- Job: close the rear of a gauge cell and load a stack of disc springs, adjustably, from the air side.
- Datum: axis and front face, which presses on the springs.
- Thread in the aluminium tube: M14 x 1, 8 mm long. The front face sits 6.1 mm inside the tube's end when set, and nothing should stand out.
- Last spring: it touches on its inner edge, 6.2 mm across.
- Two wires leave along the axis in a soft silicone sleeve, 5 mm outside and 7 long, which must be gripped without tools.
- Load: 1300 N in service, 1710 N with the springs flat.
- The setting must be fine enough to ease the springs by 0.25 mm, and the part must come out again for repair.
- Yearly need: 4,000, used indoors.

A threaded ring answers all of this, turned and parted from brass C360 bar. Brass cuts quickly and, greased, runs well in an aluminium thread.

It is 6 long, so it ends 0.1 inside the tube. One turn moves it by 1 mm, so a quarter turn gives the 0.25 of ease. Chamfers of 0.6 at both ends of the thread help it start.

The bore is 4.8, which squeezes the 5 mm sleeve by 0.2 and grips it. With its 0.2 chamfer the bore opens to 5.2, so the spring's 6.2 edge still lands on flat metal.

An outside hexagon would stand out of the tube. Two holes of 2 mm, 3 deep and 9 apart, take a pin spanner instead, between bore and thread.

CAD program (CadQuery, mm):

```python
"""Gland. It is greased, screwed in with a pin spanner until the springs lie flat, and eased by a quarter of a turn."""

import cadquery as cq

EDGE = 0.2
THREAD_D = 14
GLAND_L, GLAND_BORE, GLAND_LEAD, SPANNER_HOLE, SPANNER_DEPTH, SPANNER_R = 6, 4.8, 0.6, 2, 3, 4.5

gland = (
    cq.Workplane("XY")
    .circle(THREAD_D / 2)
    .extrude(GLAND_L)
    .edges("%CIRCLE")
    .chamfer(GLAND_LEAD)
    .faces(">Z")
    .workplane(origin=(0, 0, GLAND_L))
    .hole(GLAND_BORE)
    .edges("%CIRCLE")
    .edges(cq.selectors.RadiusNthSelector(0))
    .chamfer(EDGE)
    .faces(">Z")
    .workplane(origin=(0, 0, GLAND_L))
    .pushPoints([(-SPANNER_R, 0), (SPANNER_R, 0)])
    .hole(SPANNER_HOLE, SPANNER_DEPTH)
)

result = gland
```
